Each jaw of an underwater gripper turns on one of these pins, through 59 degrees, always flooded with sea water. The underside of the aluminium head block is the datum. The block is 15 mm thick with a 6 mm anodised bore, and a jaw slot runs through it from 3.2 to 11.8 mm. In the slot the jaw rides on two plastic bushes with 6.02 mm bores, each 4 mm long, whose outer ends stand 0.1 mm from the slot's faces. The sideways load is 1.6 kN with the jaws driven hard shut at the motor's limit, and 2.6 kN if one jaw takes it all. Users should be able to take the jaw out for cleaning with simple tools. At two per gripper, that makes 2,000 a year.

A plain turned pin in 316 suits salt water and needs no coating. At 5.95 mm it slips through the anodised bores and runs in the bushes.

The load passes from bushes to cheeks over a lever of about 3.7 mm. With the jaws driven hard shut, 800 N x 3.7 mm on a 5.95 mm round gives some 143 MPa. If one jaw takes everything it rises to about 230 MPa, which is past the yield of fully soft 316 at roughly 205. Spreading the forces evenly along bushes and cheeks leaves the moment between the bushes as it is; it falls only as far as the bending pin shifts them toward the slot's faces. So the pins must be turned from cold-drawn bar with a yield of at least 300 MPa, and that case has to be tested.

Below the block an 8 mm head, 4.5 mm high, stops the pin and gives fingers something to pull. Above it, a groove 4 mm across and 0.8 mm wide starts level with the top face and takes a standard size 4 E-clip. A screwdriver pushes the clip off and the pin drops out. The end stands 2.5 mm proud and is rounded at 1 mm, to start easily in the bores.

The part in FreeCAD (millimetres):

```python
"""Pivot pin."""

import FreeCAD as App
import Part
from FreeCAD import Vector

LEAD_IN = 0.3
BLOCK_T = 15
PIVOT_D = 6
PIVOT_PIN_D = PIVOT_D - 0.05  # goes through anodised bores
PIVOT_HEAD = (8, 4.5)
PIVOT_PROUD = 2.5
PIVOT_EDGE = 1
CLIP = (4, 9, 0.7)  # DIN 6799: groove, outside, thickness
CLIP_GROOVE_W = 0.8


def half_section(points):
    """The face of a turned piece, from its (radius, z) corners."""
    corners = [Vector(r, 0, z) for r, z in points]
    return Part.Face(Part.makePolygon(corners + corners[:1]))


def pin_outline(d, start, end, edge=LEAD_IN):
    """A plain round with both ends chamfered."""
    return [(d / 2 - edge, start), (d / 2, start + edge), (d / 2, end - edge), (d / 2 - edge, end)]


def pivot_pin_outline():
    return [*pin_outline(PIVOT_HEAD[0], -PIVOT_HEAD[1], 0, 0.8)[:2], (PIVOT_HEAD[0] / 2, 0), (PIVOT_PIN_D / 2, 0), (PIVOT_PIN_D / 2, BLOCK_T + PIVOT_PROUD)]


section = half_section([(0, -PIVOT_HEAD[1]), *pivot_pin_outline(), (0, BLOCK_T + PIVOT_PROUD)])
pin = section.revolve(Vector(0, 0, 0), Vector(0, 0, 1), 360)
top_edges = [e for e in pin.Edges if abs(e.CenterOfMass.z - (BLOCK_T + PIVOT_PROUD)) < 1e-4]
pin = pin.makeFillet(PIVOT_EDGE, top_edges)

groove_base = Vector(0, 0, BLOCK_T)
groove = Part.makeCylinder(PIVOT_D, CLIP_GROOVE_W, groove_base)
groove = groove.cut(Part.makeCylinder(CLIP[0] / 2, CLIP_GROOVE_W, groove_base))
pin = pin.cut(groove)

result = pin
Part.show(result)
```
